This part fixes an 8 mm steel plate, which carries a figure's head, to an upright 20 mm shaft. Datum: the top of the lower bearing's inner ring, 28 mm across, on which the part stands.

The plate's underside is 14.4 mm above the datum; its hole will be cut to suit. The shaft has a 6 mm wide key, 25 mm long, centred 32.4 mm up and standing 2.5 mm proud. A screw must hold the key down. The upper bearing's ring begins 83 mm up. Above the plate, castings stand 31 mm to either side of the shaft's axis.

The plate turns the head by its own lever, so only bearing friction passes through the key. A push on the head tilts the plate against the shaft with 140 N m; the weight is 150 N. Make 20 a year.

Tilt is what this joint has to resist, so it needs length on the shaft more than anything else. I make a plain round hub 46 mm long, 2.3 times its bore, which reaches from the bearing ring to well above the plate. The upper bearing stays 37 mm clear.

Outside it is 38 mm. That leaves 12 mm to the castings, and over the keyway there is still 6.2 mm of wall, about six turns for an M6 set screw. The screw sits at the key's middle, 10 mm above the plate, so the weld does not run into its thread.

S235 bar is turned and welds readily to the plate. Welding pulls the bore, so it is reamed to 20 mm afterwards, and the keyway is broached and the thread tapped then too. Chamfers of 0.5 mm ease the shaft in.

The part in OpenSCAD (millimetres):

```openscad
// Turn hub.

$fn = 96;

NOD_Z = 400;
TUBE = 30;
PLATE = 6;
FLOOR_Z = 275;  // height above the ground of the underside of the steel frame that carries the lower bearing
RAIL_TOP = FLOOR_Z + TUBE;
SHAFT_D = 20;
KEY_W = 6;
KEY_PROUD = 2.8;
UNIT_RING_L = 31;
UNIT_SHORT = 12.7;
FLANGE_MIDDLE = 15;
PILLOW_H = 33.3;
DECK_TOP = RAIL_TOP + PLATE;
YOKE_TOP = NOD_Z - PILLOW_H;
HUB_D = 38;
TURN_HUB_L = 46;
TURN_HUB_Z = DECK_TOP + FLANGE_MIDDLE - UNIT_SHORT + UNIT_RING_L;  // it stands on the lower bearing
CHAMFER = 0.5;

TURN_KEY_Z = YOKE_TOP + 10;  // the middle of the key, under the set screw
length = TURN_HUB_L;
screw_at = TURN_KEY_Z - TURN_HUB_Z;
eps = 0.01;

// a tube with all four of its rims chamfered
module chamfered_tube(r_out, r_in, h, c) {
    rotate_extrude()
        polygon([
            [r_in + c, 0],
            [r_out - c, 0],
            [r_out, c],
            [r_out, h - c],
            [r_out - c, h],
            [r_in + c, h],
            [r_in, h - c],
            [r_in, c]
        ]);
}

difference() {
    chamfered_tube(HUB_D / 2, SHAFT_D / 2, length, CHAMFER);

    // keyway
    translate([0, -KEY_W / 2, -eps])
        cube([SHAFT_D / 2 + KEY_PROUD, KEY_W, length + 2 * eps]);

    // set screw
    translate([0, 0, screw_at])
        rotate([0, 90, 0])
            cylinder(d = 6, h = HUB_D);
}
```
